A roller in a pipe stand's head has to stay midway between two side plates without being pinched. One of these parts goes on each side of it.

- Datum: the middle of the gap. The plates' bare faces are 21 mm away on each side, and each carries about 0.08 mm of paint.
- The roller is 31.75 mm long over its hubs, which are 25 mm in diameter.
- Both parts slide onto a fixed axle, 12.65 mm in diameter.
- Total end play of the roller: 0.3 to 1.0 mm after all coatings.
- Side load is light, from pipe creeping along as it turns.
- Grit and damp are normal. There are four rollers per stand, so 8,000 parts a year.

Length is the size that matters here. Two spacers of 4.7 mm leave 42 − 31.75 − 9.4 = 0.85 mm. The paint takes 0.16 mm of that and the plating on the spacers and hubs about 0.05 mm, so the roller keeps some 0.6 mm of end play, near the middle of what is allowed.

The outside is 25 mm, the same as the hub, so the two faces meet fully. The bore is 13 mm, which slides over the axle easily even when plated.

With 8,000 a year and only light load, quick machining counts for more than strength. I use free-cutting steel, 11SMnPb30: the bar is faced, drilled and parted off in one chucking, then zinc-plated against rust.

CAD program (OpenSCAD, mm):

```openscad
// Spacer, drawn about its own middle, with the axle along z. Against a bare plate, that is 18.65 mm from the middle of the gap.

$fn = 96;

spacer_d = 25;
spacer_bore = 13;
spacer_l = 4.7;  // leaves a roller 0.6 of end play after coating
eps = 0.01;

difference() {
    cylinder(d = spacer_d, h = spacer_l, center = true);
    cylinder(d = spacer_bore, h = spacer_l + 2 * eps, center = true);
}
```
